Design the shaft that carries one propeller of a toy quadcopter. Heights are from the body's seam.

- It turns in two sintered bushes of 2 mm bore, at 0.7 to 2.7 and 9.4 to 11.4 mm.
- An acetal gear with a 1.96 mm bore, from -4.5 to 0.4 mm, drives it and must not slip. The shaft goes in from below, through gear and bushes.
- The propeller's blind 2 mm bore ends at 21 mm. From about 17.5 mm up it has a flat 0.62 mm from the axis. A 1.2 mm screw crosses shaft and hub at 19 mm, square to the flat.
- At rest the shaft stands on a plastic rib at -5 mm.
- Peak torque 6.5 mN m, thrust 0.5 N, up to 5,500 rpm.
- Crashes knock the propeller sideways; the shaft must not snap.
- 400,000 a year.

A crash should bend this shaft, not break it, so it is hard-drawn 304 wire, 2 mm across and 26 mm long. At this volume it is cut, pointed and knurled from the coil, then ground and drilled.

The lower end keeps the full 2 mm and is knurled over 4 mm to bite into the gear. Above that it is ground to 1.96 mm, which gives the running clearance in the bushes. Because the thinner part leads, the shaft slides up through both bushes before the knurl enters the gear.

A flat 0.6 mm from the axis covers the top 4 mm. It carries the torque and turns the propeller to the right angle for the screw. The 1.3 mm cross hole leaves only about 0.3 mm on each side. It sits 2 mm from the end, where a sideways knock on the hub bends the shaft little.

The lower end is pointed to a 1 mm face, on which the shaft stands.

The part in FreeCAD (millimetres):

```python
"""Rotor shaft. Hard-drawn stainless wire, which bends rather than cracks; its origin is at the height of the seam."""

import FreeCAD as App
import Part
from FreeCAD import Vector

WHEEL_HUB_Z = -4.5
SHAFT_D, RUNNING, SHAFT_Z, SHAFT_TOP = 2, 0.04, -5, 21  # the running clearance is ground off the shaft
SHAFT_POINT, SHAFT_CHAMFER, KNURL_L = 0.5, 0.2, 4
FLAT_Z, FLAT_V = 17, 0.6  # the flat clocks the propeller and carries its torque
CROSS_Z, CROSS_HOLE = 19, 1.3  # near the end, where a knock on the hub hardly bends the shaft
JOURNAL_D = SHAFT_D - RUNNING


def rod(d, z0, z1):
    return Part.makeCylinder(d / 2, z1 - z0, Vector(0, 0, z0))


def edges_at(shape, z):
    return [e for e in shape.Edges if abs(e.CenterOfMass.z - z) < 1e-4]


# The lower end is knurled for the wheel and drawn plain
shaft = rod(SHAFT_D, SHAFT_Z, WHEEL_HUB_Z + KNURL_L).fuse(rod(JOURNAL_D, WHEEL_HUB_Z + KNURL_L, SHAFT_TOP))
shaft = shaft.removeSplitter()
shaft = shaft.makeChamfer(SHAFT_POINT, edges_at(shaft, SHAFT_Z))
shaft = shaft.makeChamfer(SHAFT_CHAMFER, edges_at(shaft, SHAFT_TOP))
flat = Part.makeBox(SHAFT_D, SHAFT_D, SHAFT_TOP - FLAT_Z, Vector(-SHAFT_D / 2, -FLAT_V - SHAFT_D, FLAT_Z))
cross_hole = Part.makeCylinder(CROSS_HOLE / 2, 2 * SHAFT_D, Vector(0, -SHAFT_D, CROSS_Z), Vector(0, 1, 0))

result = shaft.cut(flat).cut(cross_hole)
Part.show(result)
```
